- Fixed core of a drone's outer-rotor motor: it holds the stator and both bearings.
- Datum: the mounting face, on the motor's axis, heights upward.
- Mount below: flat, with four M4 clearance holes at (±17, ±35) mm.
- Stator: 42 mm bore, from 11 to 33 mm.
- Lower bearing: 32 mm outside, from 5 to 14 mm, fixed both ways. It passes 430 N of upward rotor thrust.
- Upper bearing: 35 mm outside, from 31 to 41 mm. It must slide, pushed up by a wave spring 2 mm high that gives 100 N.
- The shaft between the bearings is up to 17 mm thick. Over the upper bearing it carries a flange 38 mm across, whose underside turns at 44 mm.
- Room: the stator's terminals start 45 mm from the axis, its windings 8 mm above the datum.
- Torque on the stator: 23 N m at peak.
- Outdoors, in spray; 1,600 a year.

Two bearing seats and the stator's seat must share one axis, so the part is turned from 6061-T6 bar in two chuckings, the second gripping on the stator's seat.

The lower bearing goes in from below against a shoulder at 14 mm, so upward thrust lands on solid metal. The circlip beneath only holds it in place. Its seat is 31.99 mm, a press fit. The upper seat is 35.01 mm so the ring can slide, and runs 2 mm deeper than the bearing to house the spring.

The stator's seat is 41.94 mm, which leaves 0.03 mm all round for adhesive. Over the 22 mm height, 23 N m makes only 0.4 MPa of shear. A wider step at 11 mm sets the stator's height.

The wall round the upper bearing is 3.5 mm. The flange is 88 mm across, just inside the terminals, and 6 mm thick for the M4 threads. Eight 14 mm holes take weight out of it.

The model, in FreeCAD:

```python
"""Motor base. Z runs up the motor's axis; the mounting face, the brief's datum, is at z = 36."""

import FreeCAD as App
import Part
from FreeCAD import Vector
from math import cos, radians, sin

MOUNT_TOP = 36
BASE_SCREW = (17, 35)
BASE_D, BASE_T, BASE_TOP, STATOR_BORE, BASE_VENT_R, BASE_VENT_D = 88, 6, 79, 42, 33, 14
BEARING_D = 32
BEARING_W = 9
BEARING_Z = 41
UPPER_D = 35
UPPER_Z = 67
WAVE_H = 2
HOUSING_D = BEARING_D - 0.01
UPPER_HOUSING_D = UPPER_D + 0.01
STATOR_Z = 47
Z = Vector(0, 0, 1)
BOTH = (1, -1)


def rod(at, along, d, length):
    return Part.makeCylinder(d / 2, length, at, along)


def turned(profile):
    """A body about Z from its points (radius, height)."""
    points = [Vector(r, 0, z) for r, z in profile]
    face = Part.Face(Part.makePolygon(points + points[:1]))
    return face.revolve(Vector(0, 0, 0), Z, 360)


def polar(r, angle, z=0):
    return Vector(r * cos(radians(angle)), r * sin(radians(angle)), z)


RING_GROOVE = (33.7, 1.3)  # DIN 472, 32 x 1.2
BASE_OUTSIDE = [(BASE_D / 2, MOUNT_TOP), (BASE_D / 2, MOUNT_TOP + BASE_T), (STATOR_BORE / 2 + 3, MOUNT_TOP + BASE_T), (STATOR_BORE / 2 + 3, STATOR_Z),
                (STATOR_BORE / 2 - 0.03, STATOR_Z), (STATOR_BORE / 2 - 0.03, BASE_TOP - 1), (STATOR_BORE / 2 - 1, BASE_TOP)]
BASE_BORE = [(HOUSING_D / 2 + 0.6, MOUNT_TOP), (HOUSING_D / 2, MOUNT_TOP + 0.6), (HOUSING_D / 2, BEARING_Z + BEARING_W), (14, BEARING_Z + BEARING_W)]
UPPER_SEAT = [(UPPER_HOUSING_D / 2 + 0.6, BASE_TOP), (UPPER_HOUSING_D / 2, BASE_TOP - 0.6), (UPPER_HOUSING_D / 2, UPPER_Z - WAVE_H), (14, UPPER_Z - WAVE_H)]


def base_holes():
    """The M4 holes, at the thread's full size."""
    return [rod(Vector(s * BASE_SCREW[0], t * BASE_SCREW[1], MOUNT_TOP - 0.3), Z, 4, BASE_T + 2.3) for s in BOTH for t in BOTH]


def base_vents():
    return [rod(polar(BASE_VENT_R, a, MOUNT_TOP - 0.3), Z, BASE_VENT_D, BASE_T + 4.8) for a in (-30, 0, 30, 90, 150, 180, 210, 270)]


base = turned([*BASE_OUTSIDE, *UPPER_SEAT, *BASE_BORE[::-1]])
base = base.cut(rod(Z * BEARING_Z, Z * -1, *RING_GROOVE))
base = base.cut(base_holes() + base_vents())

result = base
Part.show(result)
```
